Please design the front half of a toy scooter's T-shaped handlebar. It meets a rear half on the plane y = 0, and the two never need to come apart. Datum: centre of the column's foot, which stands on the deck; z up.

The rear half's outline must be matched:
- column 15 x 8.4 overall, with round ends
- cross bar's axis at z = 43, ends at x = ±42.7
- bar radius 6.8 out to x = 15.6, then 5.3, and 6.3 from x = 36.4

The rear half has pegs 1.8 across and 2 long at (±36.2, 43) and (0, 27). Its foot carries a plug, 11.6 x 5.0 and 7 high, that reaches into your column and alone is screwed to the deck. Two hands sit on the bar at x = ±28; their 3 mm pegs enter from above, centred on the joint.

A badge area faces forward at the middle. A child may pull up with 90 N anywhere, even at a grip's end. 120,000 a year.

A pull at the grip's end, about 39 mm out, bends the bar most where it leaves the thick middle, 23.6 mm inboard. With 1.6 mm walls, the closed tube of 10.6 outside and 7.4 inside has a section modulus of 89 mm³, so 90 N gives 24 MPa. ABS bears that, and it bonds well.

This half isn't screwed down, so the bond carries its load. The column's two edges alone offer about 2 x 1.6 x 36 = 115 mm², or 0.8 MPa in a straight pull. At a grip's end the same 90 N also twists the joint in its plane, with 90 x 39 = 3,500 N mm, and the worst corner of those two edges then sees about 4 MPa. A sound solvent weld in ABS bears that, and the bar's own edges share it. The column is hollow and open at the foot, which leaves 0.1 mm round the rear half's plug.

Three bosses with 1.9 mm holes take the pegs and line up the edges while the bond sets. Half-round notches for the hands open at the joint. The badge is a rounded block, 15.8 x 13 mm, standing 7.4 mm forward. Everything pulls straight to the front, so a simple injection mould does it.

CAD program (build123d, mm):

```python
"""Handlebar front."""

from math import dist, radians, tan
from build123d import *

DRAFT = 0.6
SMALL, LARGE = 2.2, 2.6  # tapping screws
PILOT = {SMALL: 1.75, LARGE: 2.05}
DECK_Z = 56
BAR_Z = 99
BAR_HALF = 42.7
GRIP_R, CAP_R, CAP_X, COLLAR_R, COLLAR_X = 5.3, 6.3, 35.8, 6.8, 15.6
COLUMN_W, COLUMN_D, BAR_WALL = 15, 8.4, 1.6
COLUMN_SCREW, COLUMN_PLUG = 3.2, 7
BADGE_H, BADGE_OUT, BADGE_BACK = 13, 7.4, 5.2
HAND_X = 28
HAND_PEG = 3
UP = (Align.CENTER, Align.CENTER, Align.MIN)
CUT = Mode.SUBTRACT
FRONT = Plane.XZ  # heights on this plane run toward the front


def plan(*boxes, r=0):
    """A sketch of rectangles, each x0, x1, y0, y1."""
    with BuildSketch() as sketch:
        for x0, x1, y0, y1 in boxes:
            with Locations(((x0 + x1) / 2, (y0 + y1) / 2)):
                RectangleRounded(abs(x1 - x0), abs(y1 - y0), r) if r else Rectangle(abs(x1 - x0), abs(y1 - y0))
    return sketch.sketch


def outline(*points):
    """A sketch inside a chain of points; a list of two points is an arc through the first to the second."""
    edges, last = [], points[0]
    for step in (*points[1:], points[0]):
        if isinstance(step, list):
            edges.append(Edge.make_three_point_arc(last, *step))
        elif dist(step, last) > 1e-6:
            edges.append(Edge.make_line(last, step))
        last = step[1] if isinstance(step, list) else step
    with BuildSketch() as sketch:
        add(Face(Wire(edges)))
    return sketch.sketch


def rise(sketch, z0, z1, draft=DRAFT, mode=Mode.ADD, on=Plane.XY):
    """Extrudes a sketch from height z0 to z1, up or down, narrowing by the draft."""
    solids = extrude(sketch, abs(z1 - z0), taper=draft, mode=Mode.PRIVATE).solids()
    add([on.location * Pos(0, 0, z0) * (s if z1 > z0 else s.mirror(Plane.XY)) for s in solids], mode=mode)


def pins(points, z0, z1, d, draft=DRAFT, mode=Mode.ADD, on=Plane.XY):
    """Round bosses, d across at height z0 and narrowing toward z1."""
    h = abs(z1 - z0)
    with Locations(*[on.location * Location((x, y, z0), (0 if z1 > z0 else 180, 0, 0)) for x, y in points]):
        Cone(d / 2, d / 2 - h * tan(radians(draft)), h, align=UP, mode=mode) if draft else Cylinder(d / 2, h, align=UP, mode=mode)


def holes(points, z0, z1, d, draft=0, on=Plane.XY):
    pins(points, z0, z1, d, draft, CUT, on)


def turned(*points, mode=Mode.ADD, on=Plane.XY):
    """Revolves an outline of radii and heights about the plane's normal."""
    add(on.location * revolve(Plane.XZ * outline(*points), Axis.Z, mode=Mode.PRIVATE), mode=mode)


def both(x, y):
    return [(-x, y), (x, y)]


def around(centre, width):
    return centre - width / 2, centre + width / 2


def keep_half(way):
    split(bisect_by=FRONT, keep=Keep.TOP if way > 0 else Keep.BOTTOM)


def bar_body(inset=0):
    """Column and cross bar, from the deck up."""
    top = BAR_Z - DECK_Z
    grip, collar = GRIP_R - inset, COLLAR_R - inset
    with BuildPart() as part:
        if inset:
            profile = [(0, 0), (collar, 0), (collar, COLLAR_X - 2.5), (grip, COLLAR_X - 1), (grip, BAR_HALF - inset - 1), (grip - 1, BAR_HALF - inset), (0, BAR_HALF - inset)]
        else:
            profile = [(0, 0), (collar, 0), (collar, COLLAR_X - 1), [(collar - 0.3, COLLAR_X - 0.3), (collar - 1, COLLAR_X)], (grip, COLLAR_X + 0.1), (grip, CAP_X), (CAP_R, CAP_X + 0.6),
                       (CAP_R, BAR_HALF - 2.4), [(CAP_R - 0.9, BAR_HALF - 1.2), (CAP_R - 3.6, BAR_HALF)], (0, BAR_HALF)]
        turned(*profile, on=Plane((0, 0, top), (0, 0, 1), (1, 0, 0)))
        mirror(about=Plane.YZ)
        with BuildSketch(Plane.XY.offset(-inset)):
            SlotOverall(COLUMN_W - 2 * inset, COLUMN_D - 2 * inset)
        extrude(amount=top + inset)
        for out, end in ((BADGE_OUT - inset, 0), (inset - BADGE_BACK, -1)):
            with BuildPart() as badge:
                rise(plan((*around(0, COLUMN_W + 0.8 - 2 * inset), *around(top - 2, BADGE_H - 2 * inset)), r=2.5 - inset), 0, out, 2, on=FRONT)
                fillet(badge.edges().group_by(Axis.Y)[end], 1.2 - inset * 0.5)
    return part.part


way = 1

top = BAR_Z - DECK_Z
pegs = [*both(BAR_HALF - 6.5, top), (0, top - 16)]
with BuildPart() as half:
    add(bar_body())
    add(bar_body(BAR_WALL), mode=CUT)
    keep_half(way)
    for x, z in pegs:
        pins([(x, z)], way * (GRIP_R - 1 if x else COLUMN_D / 2 - 1), 0, 4, on=FRONT)
    pins(pegs, 0, 2, 1.8, 0, on=FRONT) if way < 0 else holes(pegs, 0, 2.4, 1.9, on=FRONT)
    holes(both(HAND_X, 0), top, top + GRIP_R + 1, HAND_PEG + 0.1)
    if way < 0:  # the plug that fills the column's foot and is screwed to the deck
        with BuildPart():
            with BuildSketch():
                SlotOverall(COLUMN_W - BAR_WALL, COLUMN_D - BAR_WALL)
                split(bisect_by=FRONT, keep=Keep.BOTTOM)
                SlotOverall(COLUMN_W - 2 * BAR_WALL - 0.2, COLUMN_D - 2 * BAR_WALL - 0.2)
            extrude(amount=COLUMN_PLUG)
            rise(plan((-COLUMN_W, COLUMN_W, -1, COLUMN_PLUG)), -COLUMN_D / 2, COLUMN_D / 2, mode=Mode.INTERSECT, on=FRONT)
        holes(both(COLUMN_SCREW, 0), 0, COLUMN_PLUG, PILOT[LARGE])

result = half.part
```
